One bolt design carries both the front idler and the upper carrier roller of a tracked chassis. All positions are from the wheel's middle.

The wheel turns on two ball bearings of bore 20, centred 32 mm out on each side. Bearings, sleeve and spacers fill the 100 mm between two steel supports. These are 8 thick, with holes of 20.5. A 3 mm washer of bore 21 goes under the bolt's head, and a 3 mm washer and an M16 lock nut, 19.6 high, go on the other end. Tightening must clamp supports and bearing stack together.

The idler is the worse case: 12.7 kN at the wheel when a stone jams the track. Expect mud and water. We need 1,200 a year.

The load asks for a full 20 mm at every bearing and support. Each support sits 54 out and each bearing 32 out, so bending is 6.35 kN x 22 mm = 140 N m. That is 178 MPa on a plain shank. A thread there would be thinner and notched, so only the end is threaded.

The shank is 19.98 and runs 118 mm from the head. It stops 1 mm inside the far support's outer face, so the nut clamps the support and not the shoulder. The M16 end is 27 long and shows about 3 mm beyond the nut.

Making it from 30 mm hexagon bar of C45 gives the head without milling. It is 12.5 high with a chamfered crown. The rest is turned against the tailstock, threaded and zinc-plated.

The part in CadQuery (millimetres):

```python
"""Idler bolt. A fitted bolt: its plain shank runs through both bearings and both legs, and only its end is threaded."""

import math

import cadquery as cq

B6204 = (20, 47, 14)
IDLER_SEAT = 25
AXLE_D = 19.98
AXLE_THREAD = 16
WASHER_T = 3
SHORT_SPACER = 11
IDLER_BOLT_HEAD, IDLER_BOLT_TIP = (30, 12.5), 84
PLATE = 8
FORK_GAP = 2 * (IDLER_SEAT + B6204[2] + SHORT_SPACER)


def section(points):
    """The half section (r, z) of a round piece."""
    return cq.Workplane("XZ").polyline(points).close()


FORK_OUT = FORK_GAP / 2 + PLATE


def axle_end(body, tip):
    """From the tip inward: chamfer, M16 thread, shoulder with its lead-in."""
    return [(AXLE_THREAD / 2 - 1.5, tip), (AXLE_THREAD / 2, tip - 1.5), (AXLE_THREAD / 2, body), (AXLE_D / 2 - 0.5, body), (AXLE_D / 2, body - 0.5)]


def hexagon_bar(flats, z0, z1):
    return cq.Workplane("XY", origin=(0, 0, z0)).polygon(6, flats / math.cos(math.pi / 6)).extrude(z1 - z0)


IDLER_BOLT_SEAT, IDLER_BOLT_BODY = -FORK_OUT - WASHER_T, FORK_OUT - 1
IDLER_BOLT_TOP = IDLER_BOLT_SEAT - IDLER_BOLT_HEAD[1]
IDLER_BOLT_CROWN = [(IDLER_BOLT_HEAD[0] / 2 - 0.5, IDLER_BOLT_TOP), (IDLER_BOLT_HEAD[0] / 2 + 3, IDLER_BOLT_TOP + 2)]
IDLER_BOLT_SHANK = axle_end(IDLER_BOLT_BODY, IDLER_BOLT_TIP) + [(AXLE_D / 2, IDLER_BOLT_SEAT)]

crown = section([*IDLER_BOLT_CROWN, (IDLER_BOLT_CROWN[1][0], IDLER_BOLT_TOP)]).revolve(360, (0, 0, 0), (0, 1, 0))
shank = section([(0, IDLER_BOLT_TIP), *IDLER_BOLT_SHANK, (0, IDLER_BOLT_SEAT)]).revolve(360, (0, 0, 0), (0, 1, 0))

result = hexagon_bar(IDLER_BOLT_HEAD[0], IDLER_BOLT_TOP, IDLER_BOLT_SEAT).cut(crown).union(shank)
```
